If a child forces this desk robot's arm, the drive has to let go. Design the clutch half fixed to the arm's shaft; it also stops the arm at both ends. z is outward from mid-drum, mm.

The shaft is 10 across with flats 8.8 apart up to z 40.3. A bearing's inner ring, 11.7 across, starts at z 40.5, level with a fixed wall. The drive gear is acetal, loose on the shaft, its face at z 37 with a centring recess of 12.75 down to z 33.2; its face may be cut to match yours. A spring presses it outward with 31 N, plus 3.9 N/mm.

It should slip near 0.4 N m; the servo gives 0.6. Within the arm's 83° of travel only one position may engage. Two fixed stops, radius 11.5 to 14.5, z 37.6–40.5, leave 107° free between them; with the arm at mid-travel, the middle of that gap lies square to the way the shaft's flats face. At a stop it takes 3.3 N m. 20,000 a year.

Three face teeth, 120° apart, engage in one position only, since the arm turns just 83°. They are 1.1 mm high with flanks at 42°. Pushing the gear back 1 mm raises the spring to about 35 N; at 8.8 mm mean radius and friction of 0.15 that gives 35 × 8.8 × tan 50.5° = 0.37 N m. Grease matters: friction of 0.25 makes it 0.46.

The stops leave 107° and the arm needs 83°, so the stop lug is 24° wide. At 3.3 N m it meets a stop with about 255 N, and bends at its root with some 82 MPa. Bearing along their full 6.7 mm, the flats see a peak pressure of about 130 MPa. Plastic wouldn't stand that, while zinc does, and die casting forms teeth and lug together, and the bore nearly to size.

Left as cast, the hub's flats wouldn't bear along their full length: draft would open them from 8.86 mm apart near the wall to 9.0 at the gear's end. If only a third bears, the peak is some 390 MPa; cast zinc yields at about 220, and the arm gains play. So the bore is cast 0.3 mm closer, which leaves about 0.08 mm a side to cut even at the gear's end, and is broached parallel right through, with its flats 8.86 mm apart.

A sleeve of 12.5 mm centres the gear. At the other end a collar of 11.6 mm touches the bearing's inner ring alone and keeps the lug 0.6 mm off the wall. Tumbling smooths the teeth.

The model, in build123d:

```python
"""Clutch hub."""

from math import radians, tan
from build123d import *

WALL = 2
DRAFT = 0.6
DRUM_END = 42.5
FRAME_IN = DRUM_END - WALL
GEAR_OUT = 37
CLUTCH_R = 10.5
STOP_HALF = 12
DETENTS, DETENT_H, DETENT_FLANK = 3, 1, 42  # flanks rise from the face; the next seat lies beyond the arm's stops
CLUTCH_BACK, SLEEVE_D, SLEEVE_END = FRAME_IN - 0.6, 12.5, 33.5
SHAFT_D = 10
SHAFT_FLATS = 8.8
CUT, CLIP = Mode.SUBTRACT, Mode.INTERSECT


def lean(height, angle=DRAFT):
    """How far a drafted wall leans over its height."""
    return abs(height) * tan(radians(angle))


def level(z, toward=1):
    return Plane((0, 0, z), x_dir=(1, 0, 0), z_dir=(0, 0, 1 if toward > 0 else -1))


def outline(corners, plane=Plane.XY):
    """A sketch through corners (x, y) or (x, y, radius)."""
    with BuildSketch(plane) as shape:
        with BuildLine():
            Polyline(*[c[:2] for c in corners], close=True)
        make_face()
        for x, y, radius in (c for c in corners if len(c) > 2):
            fillet(shape.vertices().sort_by_distance((x, y, 0))[0], radius)
    return shape.sketch


def turn(corners, mode=Mode.ADD, at=Location(), arc=360):
    """Revolves an outline of (radius, z) about Z."""
    with BuildPart() as ring:
        revolve(outline(corners, Plane.XZ), Axis.Z, arc)
    add(ring.part.moved(at), mode=mode)


def peg(places, d, root, tip, mode=Mode.ADD, draft=DRAFT, at=Location()):
    """Round bosses or holes along Z, d across at the tip and drafted from the root."""
    r, way = d / 2, level(root, tip - root)
    height = abs(tip - root)
    one = Solid.make_cone(r + lean(height, draft), r, height, way) if draft else Solid.make_cylinder(r, height, way)
    add([one.moved(at * Pos(x, y)) for x, y in places], mode=mode)


def hole(places, d, mouth, floor, at=Location()):
    peg(places, d, mouth, floor, CUT, 0, at)


def prism(corners, x0, x1, mode=Mode.ADD):
    """Extrudes an outline of (y, z) along X."""
    extrude(outline(corners, Plane.YZ.offset(x0)), x1 - x0, dir=(1, 0, 0), mode=mode)


def flatted(d, flats, z):
    """A circle with two flats that face along Y."""
    with BuildSketch(Plane.XY.offset(z)) as shape:
        Circle(d / 2)
        Rectangle(d + 1, flats, mode=CLIP)
    return shape.sketch


ORIGIN = [(0, 0)]


def detents(mode, more=0):
    """V-shaped face teeth between the clutch hub and the gear."""
    tip, root = GEAR_OUT - DETENT_H - more, GEAR_OUT + 0.2
    half = 0.3 + (root - tip) / tan(radians(DETENT_FLANK))
    with BuildPart() as one:
        prism([(-half, root), (-0.3, tip), (0.3, tip), (half, root)], 7.5 - 15 * more, CLUTCH_R - 0.4 + 15 * more)
    add([one.part.rotate(Axis.Z, 360 / DETENTS * k) for k in range(DETENTS)], mode=mode)


back = CLUTCH_BACK
with BuildPart() as hub:
    turn([(0, SLEEVE_END), (SLEEVE_D / 2 - 0.3, SLEEVE_END), (SLEEVE_D / 2, SLEEVE_END + 0.6), (SLEEVE_D / 2 + 0.04, GEAR_OUT + 0.1), (CLUTCH_R, GEAR_OUT + 0.1),
          (CLUTCH_R + 0.1, back), (5.9, back), (5.8, FRAME_IN), (0, FRAME_IN)])
    turn([(CLUTCH_R - 1, GEAR_OUT + 0.6), (CLUTCH_R + 3.7, GEAR_OUT + 0.6), (CLUTCH_R + 3.8, back), (CLUTCH_R - 1, back)], at=Rot(0, 0, -STOP_HALF), arc=2 * STOP_HALF)
    detents(Mode.ADD)
    extrude(flatted(SHAFT_D + 0.06, SHAFT_FLATS + 0.06, back + 0.3), SLEEVE_END - back - 0.3, mode=CUT)  # broached parallel, so that the flats bear along their full length
    hole(ORIGIN, SHAFT_D + 0.06, FRAME_IN, back + 0.3)

result = hub.part
```
